The pen lift of our plotter turns a small stepper's rotation into a stroke of 12 mm. Design the piece between the motor's shaft and the roller that lifts the pen slide. Datum: the shaft's axis and the front face of the plate the motor hangs on.

The shaft is 5 mm across and ends 9 mm in front of that face; a flat lies 2 mm from its axis. The roller is a 683 bearing (3 x 7 x 3) on an M3 x 10 screw, 7 mm off the axis, with a 1 mm shim on each side. It must run between 10 and 13 mm in front of the face, inside the slide's window.

Keep within a radius of 12 mm. The motor can stall at 0.13 N m, which is 19 N on the roller's full lever of 7 mm. The piece must never slip on the shaft, since its angle is the pen's height. 2,000 a year.

The stack gives the width. The roller begins at 10 mm and its shim takes 1, so the crank's front is at 9 mm, level with the shaft's end. A width of 8 leaves 1 mm of air to the plate.

A round disc is simplest: turned and reamed from aluminium bar in one go, with the threads following in a jig. A diameter of 20 leaves 1.5 mm outside the roller's M3 thread and 3 mm between it and the shaft's bore. The M3 x 10 screw passes roller and shims and has 5 mm of thread in the disc.

An M3 set screw enters radially at half width and bears on the shaft's flat. The flat fixes the angle, so the drive doesn't rest on friction alone. The set screw sits opposite the roller, where the disc has its full 7.5 mm of wall for the thread. The bore is countersunk, and the front rim is chamfered 0.5.

CAD program (FreeCAD, mm):

```python
"""Crank. A disc on the lift motor's shaft; the set screw bears on the flat, opposite the roller's screw.

z = 0 is the disc's back, 1 mm in front of the plate's front face; z points away from the motor.
"""

import FreeCAD as App
import Part
from FreeCAD import Vector

SHAFT = 5
CRANK_D = 20
CRANK_W = 8
CRANK_R = 7
ROLLER_BORE = 3

crank = Part.makeCylinder(CRANK_D / 2, CRANK_W)
crank = crank.makeChamfer(0.5, [e for e in crank.Edges if e.CenterOfMass.z > CRANK_W - 0.01])

shaft_bore = Part.makeCylinder(SHAFT / 2, CRANK_W)
sink_r = SHAFT / 2 + 0.3
countersink = Part.makeCone(0, sink_r, sink_r, Vector(0, 0, CRANK_W - sink_r))
roller_bore = Part.makeCylinder(ROLLER_BORE / 2, CRANK_W, Vector(0, -CRANK_R, 0))
set_screw = Part.makeCylinder(3 / 2, CRANK_D, Vector(0, 0, CRANK_W / 2), Vector(0, 1, 0))

for tool in (shaft_bore, countersink, roller_bore, set_screw):
    crank = crank.cut(tool)

result = crank.removeSplitter()
Part.show(result)
```
